One bracket for two jobs on a welding robot, so that we stock a single part.
- In three places on the robot's covers it holds a 24 mm conduit away from the surface. The conduit lies in a bought saddle with two M3 screws 42 mm apart. Its underside may stand 15 to 25 mm off the cover.
- Under the base it hangs from a ceiling 30 mm above the floor. Seven cables, the thickest 16 mm, pass between bracket and ceiling, packed 60 mm wide and 16 mm high, and are tied to it.
- In all places it is held by two M5 screws 110 mm apart.
- Each bracket carries about 1 kg of conduit, shaken at 3 g.
- Weld spatter and dust. We need 6,000 a year.

The job under the base sets the size. The cables need 60 mm of width and a little over 16 mm of height, so the inside is 60 × 18 mm. With 3 mm sheet the bracket is 21 mm high, which leaves 9 mm to the floor and also suits the conduit on the covers.

The shape is a hat in DC01, laser cut as a strip 18 mm wide and folded four times with a 3 mm inside radius. The feet reach out to 124 mm overall, with 5.5 mm holes 110 mm apart.

The load is 1 × 3 × 9.81 = 29.4 N, say 30 N, or 15 N a foot. At 22 mm from screw to upright that is 330 N mm on 27 mm³, about 12 MPa. The thickness is there for the M3 threads: tapped straight into the top, they get six turns in 3 mm, so the saddle needs no nuts. Paint protects it.

CAD program (build123d, mm):

```python
"""Conduit bridge."""

from typing import NamedTuple
from build123d import *

LEAD_IN = 0.5  # chamfer of every seat and spigot
PITCH = {3: 0.5, 4: 0.7, 5: 0.8, 6: 1, 8: 1.25, 10: 1.5, 12: 1.75, 16: 2}
CLEAR = {3: 3.4, 4: 4.5, 5: 5.5, 6: 6.6, 8: 9, 10: 11, 12: 13.5, 16: 18}
SINK = {3: 6.5, 4: 8, 5: 10, 6: 11, 8: 15, 10: 17.5, 12: 20, 16: 28}
UP = (0, 0, 1)


class Holes(NamedTuple):
    """Holes down from their places. pitch: tapped, depth being the thread's; sink: (diameter, height) of a counterbore that stands on the place."""
    places: list
    d: float
    depth: float
    pitch: float = 0
    through: bool = True
    sink: tuple = ()
    reamed: bool = False


class Seat(NamedTuple):
    """A stepped bore down from its place: (diameter, depth), and a third item for a step that fits and has a lead-in."""
    place: Location
    steps: list
    above: float = 6


class Flat(NamedTuple):
    """A face milled at its place, inside an outline."""
    place: Location
    outline: Sketch
    above: float = 6


def frame(at, way):
    return Plane(at, x_dir=(0, 1, 0) if abs(way[0]) == 1 else (1, 0, 0), z_dir=way).location


def spots(way, level, points):
    """Places on a face: the points give the two other coordinates, in the order x, y, z."""
    axis = [abs(v) for v in way].index(1)
    return [frame((*p[:axis], level, *p[axis:]), way) for p in points]


def tapped(places, d, depth, through=False, pitch=0, sink=()):
    return Holes(places, d, depth, pitch or PITCH[d], through, sink)


def clear(places, screw, depth, sunk=0):
    return Holes(places, CLEAR[screw], depth, sink=(SINK[screw], sunk) if sunk else ())


def outline(*points):
    """A polygon; a third number rounds that corner."""
    if sum(a[0] * b[1] - a[1] * b[0] for a, b in zip(points, points[1:] + points[:1])) < 0:
        points = points[::-1]
    with BuildSketch() as shape:
        Polygon(*[p[:2] for p in points], align=None)
        for x, y, radius in [p for p in points if len(p) > 2]:
            fillet(shape.vertices().sort_by_distance((x, y, 0))[0], radius)
    return shape.sketch


def prism(shape, axis, start, end):
    """A shape drawn in the two other coordinates, run along "x", "y" or "z"."""
    plane = {"x": Plane.YZ.offset(min(start, end)), "y": Plane.XZ.offset(-max(start, end)), "z": Plane.XY.offset(min(start, end))}[axis]
    with BuildPart() as solid:
        extrude(plane * shape, amount=abs(end - start))
    return solid.part


def lathe(*profile):
    """A body of revolution about z from (diameter, z); a third number chamfers that corner."""
    points = []
    for before, (d, z, *size), after in zip(profile[-1:] + profile[:-1], profile, profile[1:] + profile[:1]):
        here = Vector(d / 2, z)
        near = [here + (Vector(p[0] / 2, p[1]) - here).normalized() * size[0] for p in (before, after)] if size else [here]
        points += [(p.X, p.Y) for p in near]
    with BuildPart() as solid:
        revolve(Plane.XZ * outline(*points), Axis.Z)
    return solid.part


def tap_drill(holes):
    """Diameter and full depth of the drill under a thread."""
    return round(holes.d - holes.pitch + 0.01, 1), holes.depth + (0 if holes.through else 2 * holes.pitch)


def swarf(cut):
    """The solids that one machined feature takes away."""
    if isinstance(cut, Flat):
        return [cut.place * prism(cut.outline, "z", 0, cut.above)]
    if isinstance(cut, Seat):
        profile, top = [(0, cut.above)], 0
        for d, depth, *fits in cut.steps:
            wide = d + 2 * LEAD_IN * bool(fits)
            profile += [(wide, -top if top else cut.above)] + ([(wide, 0)] if fits and not top else [])
            profile += ([(d, -top - LEAD_IN)] if fits else []) + [(d, -depth)]
            top = depth
        return [cut.place * lathe(*profile, (0, -top))]
    profile = [(0, cut.sink[1]), (cut.sink[0], cut.sink[1]), (cut.sink[0], 0), (cut.d, 0)] if cut.sink else [(0, 1), (cut.d, 1)]
    if cut.through:
        profile += [(cut.d, -cut.depth - 0.5), (0, -cut.depth - 0.5)]
    elif cut.pitch:
        drill, deep = tap_drill(cut)
        profile += [(cut.d, -cut.depth), (drill, -cut.depth), (drill, -deep), (0, -deep - 0.3 * drill)]
    else:
        profile += [(cut.d, -cut.depth), (0, -cut.depth - 0.3 * cut.d)]
    hole = lathe(*profile)
    return [place * hole for place in cut.places]


def machine(*cuts):
    """Takes faces, seats and holes out of the part that is being built."""
    for cut in cuts:
        add(swarf(cut), mode=Mode.SUBTRACT)


BRIDGE_SPAN, BRIDGE_TOP, BRIDGE_FOOT, BRIDGE_H, BRIDGE_W, BRIDGE_T = 110, 66, 62, 21, 18, 3  # stands the service conduit off a cover
SADDLE_SPAN = 42
BRIDGE_FEET = clear(spots(UP, BRIDGE_T, [(-BRIDGE_SPAN / 2, 0), (BRIDGE_SPAN / 2, 0)]), 5, BRIDGE_T)
BRIDGE_HOLES = tapped(spots(UP, BRIDGE_H, [(-SADDLE_SPAN / 2, 0), (SADDLE_SPAN / 2, 0)]), 3, BRIDGE_T, through=True)

t, top = BRIDGE_T, BRIDGE_TOP / 2
half = [(top, BRIDGE_H, 2 * t), (top, t, t), (BRIDGE_FOOT, t), (BRIDGE_FOOT, 0), (top - t, 0, 2 * t), (top - t, BRIDGE_H - t, t)]
with BuildPart() as bridge:
    add(prism(outline(*half, *[(-p[0], *p[1:]) for p in half[::-1]]), "y", -BRIDGE_W / 2, BRIDGE_W / 2))
    machine(BRIDGE_FEET, BRIDGE_HOLES)

result = bridge.part
```
